This crank turns a bicycle's chainring and takes the right pedal. Datum: the spindle's axis and the bicycle's middle plane.
- Spindle: square taper, 2° a side, 12.7 mm across at its end, 60 mm out. The crank's inner face sits 43 mm out. An M8 bolt draws it on, and a standard M22 × 1 puller takes it off.
- Chainring: 3 mm thick, its middle 45 mm out, held by five bolts in 10 mm sleeves on a 130 mm circle.
- Pedal: 9/16 inch × 20 right-hand thread, 170 mm from the axis, seating 74 mm out.
- The frame's chainstay reaches 51 mm out near the pedal end.
- Loads: 1,000 N on the pedal, 45 mm outside its seat, at every stroke; 1.83 kN of chain pull.
- Outdoors; red.
- 20,000 a year.

Arm and five-armed spider are forged in one piece from 6061-T6, so no joint lies between arm and spider. Forging asks for draft from a single parting, and the arm has 8°.

The load repeats at every stroke, so the corners matter most. The arm runs into the boss through a 6 mm radius and into the spider through 5 mm, and the spider's arms meet in 10 mm. The pedal's eye stands 1.5 mm proud of the arm's outer face, and in a sharp inner corner there a crank readily cracks: it needs a radius of at least 1.5 mm, and has 3 mm. The eye's outer edge is rounded to 4 mm, so that this radius runs out below the pedal's seat. The arm is 15 mm thick and narrows from 30 to 24 mm as the bending falls. I estimate 130 MPa in it, to be confirmed by a fatigue test. Its inner face stays 6 mm clear of the chainstay.

The socket is broached 20 mm deep. It bears on its four flats, and its rounded corners stand clear of the spindle. Outside it lies the puller's thread. The ring seats on the inner side of five machined lugs, which puts its teeth at 45 mm. The crank is anodised red.

The part in CadQuery (millimetres):

```python
"""Right crank. z runs outward from its inner face, 43 mm out from the bicycle's middle plane; the arm lies along +x."""

import math
import cadquery as cq

TOOTH_T = 3
CHAINLINE = 45
BCD = 130
ARMS = 5
RING_BOLT_HOLE = 10.2
LUG_D = 20
CRANK_L, CRANK_AT, PARTING, BOSS_H, TAPER_L, PILOT = 170, 43, 18, 31, 20, 13
PULLER, PULLER_FROM = 22, TAPER_L + 1.5  # M22 x 1 for a crank puller
CRANK_BOSS = [(0, 0), (30, 0, 2), (37, PARTING), (34, BOSS_H, 4), (0, BOSS_H)]
CRANK_ARM = [(0, -15, 6), (120, -12, 200), (CRANK_L, -13, 6), (CRANK_L, 13, 6), (120, 12, 200), (0, 15, 6)]
ARM_OUT, ARM_IN = 11.5, 3.5  # from the parting
PEDAL_FACE = 31
PEDAL_THREAD = 14.29
CRANK_EYE = [(0, 14), (28.5, 14, 2), (30, PARTING), (27, PEDAL_FACE + 1, 4), (0, PEDAL_FACE + 1)]
SPIDER_ROOT = (24 * math.cos(math.pi / ARMS), 24 * math.sin(math.pi / ARMS))  # where two arms meet
SPIDER_ARM = [(BCD / 2, -8, 4), (BCD / 2, 8, 4), (*SPIDER_ROOT, 10)]
BOSS_BLEND, SPIDER_BLEND, EYE_BLEND = 6, 5, 3  # where the crank's arm runs into its boss, the spider and the pedal's eye
RING_SEAT = CHAINLINE + TOOTH_T / 2 - CRANK_AT
RING_BOLT_SEAT = RING_SEAT + 5
SPIDER_TAB = [(0, RING_SEAT - 1), (LUG_D - 2.5, RING_SEAT - 1, 1.5), (LUG_D, PARTING), (LUG_D - 0.6, PARTING + 3, 1.5), (0, PARTING + 3)]
SQUARE_TAPER = 2
CRANK_SQUARE, CRANK_SQUARE_R = 12.4, 1  # under the bolt; drawn up 1.3 the taper is 0.09 tight, with 3 more to go


def spot(place, x=0, y=0, z=0):
    return (place * cq.Location((x, y, z))).toTuple()[0]


RING_BOLTS = [
    cq.Location((0, 0, 0), (0, 0, 1), 180 + k * 360 / ARMS) * cq.Location((BCD / 2, 0, 0)) for k in range(ARMS)
]


def directions(corners):
    """Each corner's point, with the directions of the sides into it and out of it."""
    points = [cq.Vector(*c[:2]) for c in corners]
    return [
        (here, (here - before).normalized(), (after - here).normalized())
        for before, here, after in zip(points[-1:] + points, points, points[1:] + points[:1])
    ]


def outline(plane, corners):
    """A closed wire on a workplane from corners (x, y) or (x, y, radius)."""
    runs = []
    for (here, u, v), corner in zip(directions(corners), corners):
        cut = corner[2] * math.tan(u.getAngle(v) / 2) if corner[2:] else 0
        runs.append((here - u * cut, here + v * cut, cut))
    wire = plane.moveTo(runs[-1][1].x, runs[-1][1].y)
    for start, end, cut in runs:
        wire = wire.lineTo(start.x, start.y)
        if cut:
            wire = wire.tangentArcPoint((end.x, end.y), relative=False)
    return wire.close()


def drawn_in(corners, by):
    """Rounded corners, given counterclockwise, with every side moved inward."""
    moved = []
    for (here, u, v), corner in zip(directions(corners), corners):
        point = here + cq.Vector(-u.y - v.y, u.x + v.x) * (by / (1 + u.dot(v)))
        moved.append((point.x, point.y, corner[2] - math.copysign(by, u.cross(v).z)))
    return moved


def turned(profile):
    """A round piece, from corners (diameter, z) up the outside and down the inside."""
    corners = [(d / 2, z, *radius) for d, z, *radius in profile]
    return outline(cq.Workplane("XZ"), corners).revolve(360, (0, 0, 0), (0, 1, 0))


def forged(corners, up, down, edge=1.5, angle=5):
    """A slab with draft both ways from the parting at z = 0, and rounded edges."""
    halves = []
    for height in (up, down):
        inner = drawn_in(corners, height * math.tan(math.radians(angle)))
        base = outline(cq.Workplane("XY"), corners).val()
        top = outline(cq.Workplane("XY", origin=(0, 0, height)), inner).val()
        half = cq.Workplane(obj=cq.Solid.makeLoft([base, top], True))
        halves.append(half.faces(">Z").edges().fillet(min(edge, 0.7 * height)))
    return halves[0].union(halves[1].mirror("XY"))


def rod(d, start, end, x=0):
    """An upright cylinder."""
    return cq.Workplane("XY", origin=(x, 0, start)).circle(d / 2).extrude(end - start)


def blended(body, piece, radius):
    """Two pieces joined, with a fillet all along where their surfaces meet."""

    def shared(edge):
        middle = cq.Vertex.makeVertex(*edge.positionAt(0.5).toTuple())
        return middle.distance(body.val()) < 0.01 and middle.distance(piece.val()) < 0.01

    return body.union(piece).edges().filter(shared).fillet(radius)


def crank_forging():
    arm = forged(CRANK_ARM, ARM_OUT, ARM_IN, edge=3.5, angle=8).translate((0, 0, PARTING))
    star = [(*spot(bolt, x - BCD / 2, y)[:2], r) for bolt in RING_BOLTS for x, y, r in SPIDER_ARM]
    part = blended(arm, forged(star, 2.5, 5).translate((0, 0, PARTING)), SPIDER_BLEND)
    tab = turned(SPIDER_TAB).val()
    part = part.union(cq.Workplane("XY").pushPoints(RING_BOLTS).eachpoint(lambda bolt: tab.moved(bolt)))
    part = blended(part, turned(CRANK_BOSS), BOSS_BLEND)
    part = blended(part, turned(CRANK_EYE).translate((CRANK_L, 0, 0)), EYE_BLEND)
    flute = turned([(0, -0.1), (16, 0, 7.9), (16, 98, 7.9), (0, 98.1)])
    # the flute in its back
    return part.cut(flute.rotate((0, 0, 0), (0, 1, 0), 90).translate((48, 0, PARTING - 10)))


def taper_socket():
    """The spindle bears on its four flats; the corners stand clear."""
    mouth = CRANK_SQUARE + 2 * TAPER_L * math.tan(math.radians(SQUARE_TAPER))
    return (
        cq.Workplane("XY")
        .rect(mouth, mouth)
        .extrude(TAPER_L, taper=SQUARE_TAPER)
        .edges("not (<Z or >Z)")
        .fillet(CRANK_SQUARE_R)
    )


part = (
    crank_forging()
    .cut(rod(PULLER, PULLER_FROM, BOSS_H + 1))
    .cut(rod(PULLER - 1, TAPER_L, BOSS_H))
    .cut(rod(PILOT, 0, TAPER_L))
    .cut(taper_socket())
    .cut(rod(40, PEDAL_FACE, PEDAL_FACE + 2, x=CRANK_L))
    .cut(rod(PEDAL_THREAD, 0, PEDAL_FACE, x=CRANK_L))
    .cut(cq.Workplane("XY").pushPoints(RING_BOLTS).circle(LUG_D / 2 + 1).extrude(RING_SEAT))
)

result = (
    part.copyWorkplane(cq.Workplane("XY", origin=(0, 0, BOSS_H)))
    .pushPoints(RING_BOLTS)
    .cboreHole(RING_BOLT_HOLE, 13, BOSS_H - RING_BOLT_SEAT, BOSS_H)
)
```
